The gramophone's cabinet stands on a visible plinth frame, and this is its long side. Feet 4 mm high under the frame's corners keep it off the table. Measure from the cabinet's centre and from the plinth's underside. The frame's outer corners lie on a rectangle 350 mm wide and 414 mm deep, where your rail meets the end rails; those will be cut from the section you choose. A plywood floor, 304 x 368 mm and 9 mm thick, lies on the frame with its underside 13 mm up. On it stands a 12 mm side wall, its middle 140 mm from the centre, with pilot holes for 3.5 mm wood screws 120 mm in front of and behind the cabinet's centre. The wall must be held down through your rail. People lift the whole machine, about 10 kg, by this frame. It lives indoors at 30 to 70 % humidity. We need 400 a year.

This piece is seen, carries the cabinet and repeats along its whole length, so I make it as an oak moulding, sawn at 45° at both ends and glued. The grain runs lengthwise, which keeps the 414 mm steady through the seasons.

The section is 42 mm wide. Its inner 19 mm is a seat 13 mm high, which takes the floor's edge and lies under the whole wall. Outside the seat the rail rises to 20.5 mm, so the floor's edge is housed and shows only its top 1.5 mm. From there the top slopes down and outward to two rounded beads on the face.

Two 3.8 mm holes go up through the seat, 35 mm in from the outer face and 120 mm either side of the middle, under the wall's pilots. They are countersunk 7 mm across from below, so the heads stay clear of the table.

CAD program (FreeCAD, mm):

```python
"""Side rail. The origin is at the middle of its length, on the outer face and the underside; x runs along the rail, y inward and z up."""

import FreeCAD as App
import Part
from FreeCAD import Vector

WALL = 12
BODY_D = 356  # over the doors
PLINTH_H, PLINTH_OUT, RAIL_W, LEDGE = 22, 29, 42, 6
FLOOR_T = 9
WALL_SCREW_Y = 120
PLINTH_D = BODY_D + 2 * PLINTH_OUT

rebate, seat = PLINTH_OUT - LEDGE, PLINTH_H - FLOOR_T
profile = [
    (0, 0), (RAIL_W, 0), (RAIL_W, seat), (rebate, seat), (rebate, 20.5), (21, 20.5),
    (13, 17), (1, 15.5), (1, 9), (3.5, 9), (3.5, 8), (0, 8),
]
length = PLINTH_D

points = [Vector(-length / 2, y, z) for y, z in profile]
rail = Part.Face(Part.makePolygon(points + points[:1])).extrude(Vector(length, 0, 0))

# rounded corners of the profile: y, z, radius
for y, z, radius in [(13, 17, 20), (1, 15.5, 3.5), (0, 0, 3), (0, 8, 3), (1, 9, 2.4)]:
    corner = Vector(0, y, z)
    edge = min(rail.Edges, key=lambda e: e.CenterOfMass.distanceToPoint(corner))
    rail = rail.makeFillet(radius, [edge])

# mitred ends
points = [Vector(-length / 2, 0, 0), Vector(length / 2, 0, 0), Vector(0, length / 2, 0)]
mitre = Part.Face(Part.makePolygon(points + points[:1])).extrude(Vector(0, 0, PLINTH_H))
rail = rail.common(mitre)

# countersunk screw holes, from below
for x in (-WALL_SCREW_Y, WALL_SCREW_Y):
    pos = Vector(x, PLINTH_OUT + WALL / 2, 0)
    rail = rail.cut(Part.makeCylinder(3.8 / 2, PLINTH_H, pos))
    rail = rail.cut(Part.makeCone(7 / 2, 0, 7 / 2, pos))

result = rail
Part.show(result)
```
